Floor and side walls of a 20 kg bench instrument. Datum: x right, y rear, z from bench, mm; a|b means both.
- Floor underside z 11; outer walls x ±187.5; rear y 425; walls reach z 335.
- Front shell: floor behind radius 384 about (-30,365). Left wall behind y 16 to z 190, y 39 at z 321, y 96 above.
- Tray and door: clear x>121, y<128, z<299; above, y>96.
- Floor M3: feet (±150,410), (-150|90,16); bulkhead (136|172,140).
- Floor M4: (-93|33,80|202|332), (51.4,320.7), (97.1,391.2), (116.8,278.3), (162.5,348.7), (139|169,159|221), (-171|108,22).
- Transformer M5 (-142,350); earth stud 4 (-80,395); drain 8 (-7,12); clip 4.8 (108,168).
- Walls M3 (y,z): both (413,50|180|300); left (140,274|305); right (140,60|150|240).
- Right wall: valve's end 32 (176,292); tray 36 wide, z 248-257, M3 (166|186,238); ties 4.8 (240|300,235); bush 16 (218,296).
- Side-panel hooks, 1 thick: enter y 250-261 and 350-361, slide 3 forward, z 36.5|320.5.
- 800 yearly.

Everything else is located from this part, so I keep floor and both walls in one sheet: 1.5 mm steel, laser-cut flat and folded twice into a U. All holes come from the same cut, and 800 a year need no punch tool. Powder coating protects it, with the earth point masked.

The front edges follow the shell and the tray. The floor ends on a radius of 383, the left wall steps back and leans with the front, and the right wall starts at y 128 to leave the door's bay open.

Screws from below meet threads in the brackets they hold, so those holes are plain clearance. Only the feet and the valve's tray have nothing to screw into; there the sheet has 4.2 mm holes for pressed-in M3 nuts. The hook slots are 12 x 1.6, so a hook 11 long enters with 0.5 to spare at each end. The valve's 32 mm end passes its 38 mm hole with 3 mm all round.

The model, in CadQuery:

```python
"""Chassis."""

import cadquery as cq

WIDTH, HEIGHT, REAR = 400, 360, 425
FOOT_H = 11
FACE_BOTTOM = 36
WALL = 3
SEAM = 96
SHOULDER = 322
HOOD_SLOPE = [(15, 236), (SEAM, 298)]  # y, z of the hood's lower edge over the door's wing
CENTRE = (-30, 122)  # the carousel's axis
APRON_BOW = 30
APRON_R = 395
PLINTH_SET, PLINTH_X = 8, (-187, 121)
BEZEL_LUGS = [(-171, 22), (108, 22)]
SPIGOT = (153, 27)
SHEET = 1.5
PANEL_T = 1
DECK = FOOT_H + SHEET
CHASSIS_HALF = 187.5
WALL_Z = 335
BULKHEAD_Y = 128
FEET = [(CENTRE[0] - 120, 16), (CENTRE[0] + 120, 16), (-150, 410), (150, 410)]
OUTLET = (-7, 12)
OUTLET_HOLE_D = 8.2
GROMMET_HOLE_D = 16
TUBE_HOLE = (218, 296)
HOOKS_Y, HOOK_NECK, HOOK_CATCH = (250, 350), 8, 3
BULKHEAD_SCREWS = {side: [(BULKHEAD_Y + 12, z) for z in zs] for side, zs in ((-1, (274, 305)), (1, (60, 150, 240)))}  # y, z in the side walls
BULKHEAD_FOOT_SCREWS = [(x, BULKHEAD_Y + 12) for x in (136, 172)]
REAR_SCREWS = [(REAR - 12, z) for z in (50, 180, 300)]
TRANSFORMER_AT = (-142, 350)
EARTH_AT = (-80, 395)
MODULE_W = 60
SCREW_AT = (-29, -64)
CARRIAGE_HOME = 96
MOUNT_X = (-14, -44)
FOOT_Y = -30
PATH_ANGLE, SEAT_R, NEEDLE_Y, LIFT_Z = 33, 167, -150, 134
UNIT = cq.Location((*CENTRE, 0), (0, 0, 1), -PATH_ANGLE)
LIFT_AT = UNIT * cq.Location((-SCREW_AT[0], SEAT_R - NEEDLE_Y, LIFT_Z))
RISER_SPAN = (10, 114)
LOOP_AT = (182, 270, 235)
LOOP_R = 30
LOOP_TIES = [(LOOP_AT[1] + side * LOOP_R, LOOP_AT[2]) for side in (-1, 1)]  # y, z in the right side
TIE_HOLE_D = 4.8
SYRINGE_AT = (183, 220, 44)
VALVE_AXIS = (176, 292)
VALVE_D = 36
VALVE_TRAY_W = 36
VALVE_TRAY_Z = (245, 257)
VALVE_TRAY_SCREWS = [(VALVE_AXIS[0] + side * 10, 238) for side in (-1, 1)]
TEE_AT = (108, 163, SPIGOT[1])
TEE_CLIP_AT = (TEE_AT[0], TEE_AT[1] + 5)
BRIDGE_HALF = 54
BRIDGE_Y = (-54, 222)
CLEAR = {3: 3.4, 4: 4.5, 5: 5.5, 8: 9}
CLINCH = {3: 4.2, 4: 5.4}


def trough(half, bottom, radius):
    """A block as long and as high as the chassis, with its two lower long edges rounded."""
    return (
        cq.Workplane("XY", origin=(0, -APRON_BOW, bottom))
        .box(2 * half, REAR + APRON_BOW, WALL_Z - bottom, centered=(True, False, False))
        .edges("|Y and <Z")
        .fillet(radius)
    )


def floor_holes(d, spots):
    return cq.Workplane("XY", origin=(0, 0, FOOT_H)).pushPoints(spots).circle(d / 2).extrude(SHEET)


def wall_holes(side, d, spots):
    """Holes at y, z in the left (-1) or right (1) side wall."""
    return cq.Workplane("YZ").pushPoints(spots).circle(d / 2).extrude(side * WIDTH)


NEEDLE_RISER_AT = LIFT_AT * cq.Location((0, FOOT_Y - CARRIAGE_HOME, -LIFT_Z))
BRIDGE_FEET = [(side * (BRIDGE_HALF + 9), y) for side in (-1, 1) for y in (BRIDGE_Y[0] + 12, 80, BRIDGE_Y[1] - 12)]
NEEDLE_RISER_FEET = [(x, y) for x in (-MODULE_W - 9, 9) for y in (RISER_SPAN[0] + 10, RISER_SPAN[1] - 10)]
SYRINGE_RISER_FEET = [(x, FOOT_Y + side * 31) for x in MOUNT_X for side in (-1, 1)]
BRIDGE_SCREWS = [(CENTRE[0] + x, CENTRE[1] + y) for x, y in BRIDGE_FEET]
NEEDLE_RISER_SCREWS = [(NEEDLE_RISER_AT * cq.Location((x, y, 0))).toTuple()[0][:2] for x, y in NEEDLE_RISER_FEET]
SYRINGE_RISER_SCREWS = [(SYRINGE_AT[0] + x, SYRINGE_AT[1] + y) for x, y in SYRINGE_RISER_FEET]

half, step_z = CHASSIS_HALF, HOOD_SLOPE[1][1] + 1

# the folded sheet
chassis = trough(half, FOOT_H, 2 * SHEET).cut(trough(half - SHEET, DECK, SHEET))

# the front of the side walls
left_front = (
    cq.Workplane("YZ", origin=(-WIDTH, 0, 0))
    .polyline([(-50, 0), (17, 0), (17, 190), (40, SHOULDER - 1), (SEAM + 1, SHOULDER - 1), (SEAM + 1, HEIGHT), (-50, HEIGHT)])
    .close()
    .extrude(WIDTH - half + 8)
)
right_front = (
    cq.Workplane("YZ", origin=(PLINTH_X[1] - 0.5, 0, 0))
    .polyline([(-50, 0), (BULKHEAD_Y, 0), (BULKHEAD_Y, step_z), (SEAM + 1, step_z), (SEAM + 1, HEIGHT), (-50, HEIGHT)])
    .close()
    .extrude(WIDTH - PLINTH_X[1] + 0.5)
)
chassis = chassis.cut(left_front).cut(right_front)

# the bowed front of the floor
bow = (
    cq.Workplane("XY", origin=(CENTRE[0], APRON_R - APRON_BOW, FOOT_H))
    .circle(APRON_R - PLINTH_SET - WALL - 1)
    .extrude(SHEET)
)
floor_front = (
    cq.Workplane("XY", origin=(-half + 8, -50, FOOT_H))
    .rect(PLINTH_X[1] + half - 8, 66, centered=False)
    .extrude(SHEET)
    .cut(bow)
)
floor_corner = (
    cq.Workplane("XY", origin=(PLINTH_X[1] - WALL - 1, -50, FOOT_H))
    .rect(WIDTH - PLINTH_X[1] + WALL + 1, 67, centered=False)
    .extrude(SHEET)
)
chassis = chassis.cut(floor_front).cut(floor_corner)

# holes in the floor
chassis = (
    chassis.cut(floor_holes(CLINCH[3], FEET))
    .cut(floor_holes(4, [EARTH_AT]))
    .cut(floor_holes(CLEAR[3], BULKHEAD_FOOT_SCREWS))
    .cut(floor_holes(CLEAR[4], BRIDGE_SCREWS + NEEDLE_RISER_SCREWS + SYRINGE_RISER_SCREWS + BEZEL_LUGS))
    .cut(floor_holes(CLEAR[5], [TRANSFORMER_AT]))
    .cut(floor_holes(OUTLET_HOLE_D, [OUTLET]))
    .cut(floor_holes(TIE_HOLE_D, [TEE_CLIP_AT]))
)

# holes in the side walls
for side, spots in BULKHEAD_SCREWS.items():
    chassis = chassis.cut(wall_holes(side, CLEAR[3], spots + REAR_SCREWS))
valve_tray = (
    cq.Workplane("YZ", origin=(0, VALVE_AXIS[0], VALVE_TRAY_Z[0] + 2.5))
    .rect(VALVE_TRAY_W + 1, VALVE_TRAY_Z[1] - VALVE_TRAY_Z[0] - 2, centered=(True, False))
    .extrude(WIDTH)
)
chassis = (
    chassis.cut(wall_holes(1, VALVE_D + 2, [VALVE_AXIS]))
    .cut(valve_tray)
    .cut(wall_holes(1, CLINCH[3], VALVE_TRAY_SCREWS))
    .cut(wall_holes(1, TIE_HOLE_D, LOOP_TIES))
    .cut(wall_holes(1, GROMMET_HOLE_D, [TUBE_HOLE]))
)
slots = [(y + (HOOK_NECK + HOOK_CATCH) / 2, z) for y in HOOKS_Y for z in (FACE_BOTTOM + PANEL_T / 2, SHOULDER - 1 - PANEL_T / 2)]
chassis = chassis.cut(
    cq.Workplane("YZ").pushPoints(slots).rect(HOOK_NECK + HOOK_CATCH + 1, 1.6).extrude(WIDTH, both=True)
)

result = chassis
```
